- The hollow motor shaft of a robot joint, 2,500 rpm. Datum: rear face of the front bearing, z = 0, gear toward +z.
- A 22 mm cable tube passes through and turns at another speed.
- Bearings 30 × 7 mm at z 0 and z −43. The rear one takes 280 N of thrust either way.
- Magnet ring: 33 mm bore, z −26 to −7, bonded.
- Seals: 30 mm lip between z 10 and 14; 26 mm lip between z 62 and 66.
- Gear's wave generator: 29 mm bore with a flat, z 33 to 46.
- Brake disc: 29 mm bore with a flat, z −53 to −45. Encoder hub: 26 mm bore, z −65.5 to −55, held by a set screw.
- Torque: 5.6 N m peak. 4,000 a year.

Seal lips and pressed bearings need hard, smooth seats, so the shaft is turned from 42CrMo4, milled, hardened and ground.

The bore is 24 mm, 1 mm clear of the tube all round. That leaves a 1 mm wall at both ends, where little torque passes. At the wave generator's flat the wall is 1.6 mm, and 5,600 / (2 × 550 × 1.6) gives about 3 MPa.

A 35.6 mm collar stops the magnets. From there the diameters step down both ways, so each part slides on from its own end. The bearing seats are 0.012 mm over 30. The seal's track beside the front one is 29.9, so that bearing passes it without marking it.

The rear bearing sits between a shoulder and a retaining ring, which fixes the shaft endways. The wave generator is pressed on with 0.012 mm, and a second ring holds it. At an estimated 13 MPa it grips with 0.15 × 13 × π × 29 × 13 = 2.3 kN, well over 280 N. Two milled flats drive brake disc and wave generator.

The model, in OpenSCAD:

```openscad
// Rotor shaft 32.

$fn = 96;

PRESS = 0.006;
GEAR_PLAY = 0.005;
SPIGOT = 3;
SPRING_GAP = 1;
FLAT = 1.4;
SEAL_RELIEF = 0.05;  // on the radius: the shaft seal's track lies under the front bearing's bore, and within the seal's h11
GROOVE_W = 0.7;
GROOVE_DEPTH = 0.3;
CHIP_H = 0.9;
AIR_GAP = 0.4;
TRACK_SCREW_IN = 2.3;
TRACK_SET = 0.5;

// What the drives with one size of shaft share
journal = 15;
bore = 12;
bearing_w = 7;
shoulder = 16.5;
nose = 13;
nose_seal_w = 4;
brake_l = 17;
post = 25;

// The heights of the motor's encoder hub over its tracks
shield = post - CHIP_H - AIR_GAP;
hub_back = shield - brake_l - TRACK_SET - 0.2;
hub_end = shield - 12;
tail = hub_back - 2 * TRACK_SCREW_IN;
hub_bore = journal - 2;

// One size of drive
flange_t = 8;
brim_t = 4;
ring_w = 20;
spline_t = 14;
hat_h = 24;
crown_t = 9;
stack = 19;
winding = 6;
shield_t = 7;

// The heights of its stack
ring_z = flange_t + brim_t;
ring_top = ring_z + ring_w;
spline_z = ring_top + 1;
sensor_z = spline_z + spline_t;
out_z = sensor_z + hat_h;
stack_z = -1 - winding;
rear_z = stack_z - stack - winding - 1 - SPIGOT;
shield_z = rear_z - shield_t;
board_z = shield_z - post;
track_z = board_z + CHIP_H + AIR_GAP;
tail_z = track_z + tail;
stop_z = track_z + hub_end + TRACK_SET;
crown_z = out_z - crown_t;
nose_z = crown_z + nose_seal_w;
seat_end = bearing_w + SPRING_GAP;

function corners(s) = [for (k = [1 : 2 : len(s) - 2], end = [-1, 1]) [s[k], s[k + end]]];

function reversed(list) = [for (i = [len(list) - 1 : -1 : 0]) list[i]];

// The section of a turned piece, its edges broken. Both lists rise: z, radius, z, radius, ... z. sharp: the corner that stays whole.
function stepped(outside, inside, edge, sharp) =
    let (ring = concat(corners(outside), reversed(corners(inside))), n = len(ring))
    [for (i = [0 : n - 1])
        let (
            a = ring[(i + n - 1) % n],
            b = ring[i],
            c = ring[(i + 1) % n],
            size = min(edge, 0.6 * norm(a - b), 0.6 * norm(c - b)),
            convex = cross(b - a, c - b) > 0 && b != sharp
        )
        each (convex ? [for (p = [a, c]) b + size * (p - b) / norm(p - b)] : [b])];

module sleeve(bore, r, z0, z1) {
    rotate_extrude()
        translate([bore, z0])
            square([r - bore, z1 - z0]);
}

module block(x, y, z) {
    translate([0, y[1], 0])
        rotate([90, 0, 0])
            linear_extrude(y[1] - y[0])
                polygon([[x[0], z[0]], [x[1], z[0]], [x[1], z[1]], [x[0], z[1]]]);
}

// The front bearing passes clear over the seal's track, and is tight only on its own seat.
shaft_section = stepped(
    [tail_z, hub_bore - GEAR_PLAY,
     stop_z, journal - 0.5,
     shield_z - 2, journal + PRESS,
     shield_z + bearing_w, shoulder,
     stack_z, shoulder + 1.3,
     -1, shoulder,
     0, journal + PRESS,
     seat_end, journal - SEAL_RELIEF,
     spline_z, journal - 0.5 + PRESS,
     sensor_z + 1, nose,
     nose_z],
    [tail_z, bore, nose_z],
    0.3, [journal + PRESS, seat_end]);

// From and to of the flat that drives the brake disc, and of the one that drives the wave generator.
shaft_flats = [[stop_z - 0.5, shield_z - 2], [spline_z, sensor_z + 1.5]];

// The seat's radius and the lower side of the grooves for the retaining rings: behind the locating bearing, and before the wave generator.
shaft_grooves = [[journal, shield_z - GROOVE_W], [journal - 0.5, sensor_z - 1]];

difference() {
    rotate_extrude()
        polygon(shaft_section);
    for (g = shaft_grooves)
        sleeve(g[0] - GROOVE_DEPTH, g[0] + 1, g[1], g[1] + GROOVE_W);
    for (span = shaft_flats)
        block([journal - FLAT, 30], [-15, 15], span);
}
```
